This piece carries the lifting post of a phone positioner and sets it sideways by 50 mm each way. Datum: the post's axis in mid-travel, x along the travel.

It lies on a flat plate. A scale bar fixed to that plate has its edge at y = −130 mm and guides the movement; the saddle must show its position against the scale's 10 mm marks. One M10 clamping screw stands in the plate at x = 0, y = −105 mm, and its 26 mm head holds the setting.

The post is a tube, 56 mm outside and 40 mm inside, with three M5 threads on a 48 mm circle in its foot, the first at 60° from x. The underside must stay flush. An operator may push with 10 N at 690 mm above. No metal is allowed, as it disturbs the radio field. 100 a year.

Acetal slides well on a plate, holds its size and contains no metal. I mill the saddle from 12 mm sheet, 136 mm along the travel and 172 mm across.

The guiding edge stands 0.2 mm off the scale bar. The clamp's slot is 10.4 mm wide and 110 mm long, so the 10 mm screw itself ends the travel at 50 mm each way. About 20 mm of material stays between slot and edge, where the screw's head bears.

The post's three screws come from below, in 11.2 mm countersinks, so nothing drags on the plate. A push of 10 N at 690 mm gives 7 N m, which the post's 56 mm foot passes into the saddle. An index line, 0.3 mm wide and deep, is cut at the guiding edge.

CAD program (FreeCAD, mm):

```python
"""Saddle."""

import math

import FreeCAD as App
import Part
from FreeCAD import Vector

CLEAR = {3: 3.4, 4: 4.5, 5: 5.5, 6: 6.6, 8: 9, 10: 11}
SADDLE_T = 12


def ring(centre, pcd, count, start=0):
    """Points on a bolt circle about the z axis, counted from x."""
    angles = [math.radians(start + 360 * k / count) for k in range(count)]
    return [Vector(*centre) + Vector(math.cos(a), math.sin(a), 0) * (pcd / 2) for a in angles]


SADDLE_REACH = 50
SCALE_SCREWS = ((-55, -145), (55, -145))
SADDLE_KNOB_Y = -105
SCALE_W = 30
TICK_L = 8
TICK_W = 0.3
SLIDE_PLAY = 0.2
POST_D = 56
TUBE_D = 40
COUNTERSINK_D = 11.2
POST_SCREWS = ring((0, 0, 0), (POST_D + TUBE_D) / 2, 3, 60)


def plate(x0, x1, y0, y1, thickness, r=2, holes=()):
    """A flat plate; holes are (diameter, points)."""
    body = Part.makeBox(x1 - x0, y1 - y0, thickness, Vector(x0, y0, 0))
    corners = [e for e in body.Edges if e.BoundBox.ZLength > thickness / 2]
    body = body.makeFillet(r, corners)
    for d, points in holes:
        body = body.cut([Part.makeCylinder(d / 2, thickness, at) for at in points])
    return body


def slot(x, y, length, width, height):
    """A round-ended slot along x, by its overall length."""
    r = width / 2
    x0, x1 = x - length / 2 + r, x + length / 2 - r
    outline = Part.Wire([
        Part.LineSegment(Vector(x0, y - r, 0), Vector(x1, y - r, 0)).toShape(),
        Part.Arc(Vector(x1, y - r, 0), Vector(x1 + r, y, 0), Vector(x1, y + r, 0)).toShape(),
        Part.LineSegment(Vector(x1, y + r, 0), Vector(x0, y + r, 0)).toShape(),
        Part.Arc(Vector(x0, y + r, 0), Vector(x0 - r, y, 0), Vector(x0, y - r, 0)).toShape(),
    ])
    return Part.Face(outline).extrude(Vector(0, 0, height))


SCALE_Y = SCALE_SCREWS[0][1]
SADDLE_EDGE = SCALE_Y + SCALE_W / 2 + SLIDE_PLAY
INDEX = [(0, SADDLE_EDGE, TICK_L)]


def engrave(body, ticks, top):
    return body.cut([Part.makeBox(TICK_W, length, 0.3, Vector(x - TICK_W / 2, y, top - 0.3)) for x, y, length in ticks])


part = plate(-68, 68, SADDLE_EDGE, 42, SADDLE_T, 4, [(CLEAR[5], POST_SCREWS)])
part = part.cut(slot(0, SADDLE_KNOB_Y, 2 * SADDLE_REACH + 10, 10 + 2 * SLIDE_PLAY, SADDLE_T))
part = part.cut([Part.makeCone(COUNTERSINK_D / 2, 0, COUNTERSINK_D / 2, at) for at in POST_SCREWS])
part = engrave(part, INDEX, SADDLE_T)

result = part.removeSplitter()
Part.show(result)
```
